Dust and spray must stay out of a camera mount's USB port while it isn't charging. The port's opening in the plastic cover is 9 × 13 mm with 2.5 mm corners, in a skin of about 27 mm radius and 1.8 mm thickness; round it runs a recess 0.9 mm wide and 0.7 mm deep, with a notch for a fingernail at one short side. The board that carries the port lies 8 mm under the skin. Users pull this closure out and push it back by hand many times, and it should lie flush so that nothing catches it in a bag.

A closure that holds by its own squeeze needs no hinge or catch, so this is a soft bung, injection moulded in TPE.

The plug part is 0.2 mm larger than the opening on every side, which grips and seals. It reaches about 4 mm under the skin and stops 4 mm short of the board. That gap alone is too low for an upright USB-C port, which is about 6.5 mm high, so the port stands up into the cap's hollow. The hollow's roof lies 7 mm above the board in the middle and 6.6 mm over the port's ends: a port higher than 6.5 mm would push the cap out. From inside it is hollow: walls of about 1.1 mm can give way as it goes in, and a solid block would be much stiffer.

A lip 0.8 mm wide and 0.7 mm thick fills the recess, so the outside follows the cover's curve without a step. It also stops the cap from being pushed through. The mould parts under this lip, and the gate lies where the lip crosses the fingernail notch, so its mark doesn't spoil the fit.

CAD program (FreeCAD, mm):

```python
"""Port cap, drawn in its place on the mount's barrel-shaped body.

The origin is on the barrel's axis, in the middle of the seam between its halves. x runs along the axis, and +y points out through the port.
"""

import math

import FreeCAD as App
import Part
from FreeCAD import Vector

BARREL_R = 29.5
CROWN, CROWN_X = 420, -5  # radius of the flank's arc, and where it is highest
DRAFT = 1
PORT_X, PORT_W, PORT_L, PORT_LIP, PORT_LIP_T = 39, 9, 13, 0.8, 0.7
RAIL_Y = 18
BOARD_T = 1.2
MAIN_BACK = RAIL_Y + BOARD_T


def barrel(wall=0.0):
    """The stretch of the barrel around the port, `wall` inside its skin."""

    def skin(x):
        r = math.sqrt((CROWN - wall) ** 2 - (x - CROWN_X) ** 2) + BARREL_R - CROWN
        return Vector(x, -r, 0)  # below the axis, to keep the seam edge away from the port

    x1, x2 = PORT_X - PORT_W, PORT_X + PORT_W
    flank = Part.Arc(skin(x1), skin(PORT_X), skin(x2)).toShape()
    ends = Part.makePolygon([skin(x2), Vector(x2, 0, 0), Vector(x1, 0, 0), skin(x1)])
    profile = Part.Face(Part.Wire([flank] + ends.Edges))
    return profile.revolve(Vector(0, 0, 0), Vector(1, 0, 0), 360)


def rounded_rectangle(y, width, length, radius):
    """A wire across y, centred on the port."""
    arcs = []
    for i, (sx, sz) in enumerate([(1, 1), (-1, 1), (-1, -1), (1, -1)]):
        centre = Vector(PORT_X + sx * (width / 2 - radius), y, sz * (length / 2 - radius))
        points = []
        for angle in (90 * i, 90 * i + 45, 90 * i + 90):
            a = math.radians(angle)
            points.append(centre + Vector(radius * math.cos(a), 0, radius * math.sin(a)))
        arcs.append(Part.Arc(*points))
    edges = []
    for i, arc in enumerate(arcs):
        edges.append(Part.LineSegment(arcs[i - 1].EndPoint, arc.StartPoint).toShape())
        edges.append(arc.toShape())
    return Part.Wire(edges)


def drafted_prism(y, width, length, radius, height):
    """A rounded block from y to y + height, which narrows by DRAFT on the way."""
    d = abs(height) * math.tan(math.radians(DRAFT))
    start = rounded_rectangle(y, width, length, radius)
    end = rounded_rectangle(y + height, width - 2 * d, length - 2 * d, radius - d)
    return Part.makeLoft([start, end], True, True)


def port_prism(inset):
    return drafted_prism(BARREL_R, PORT_W - 2 * inset, PORT_L - 2 * inset, 2.5 - inset, MAIN_BACK + 4 - BARREL_R)


def port_cap_room():
    hollow = drafted_prism(MAIN_BACK + 3, PORT_W - 2, PORT_L - 2, 1.5, 6)
    return hollow.common(barrel(1))


lip = port_prism(-PORT_LIP).cut(barrel(PORT_LIP_T))
cap = port_prism(-0.2).fuse(lip).common(barrel())
cap = cap.cut(port_cap_room())

result = cap.removeSplitter()
Part.show(result)
```
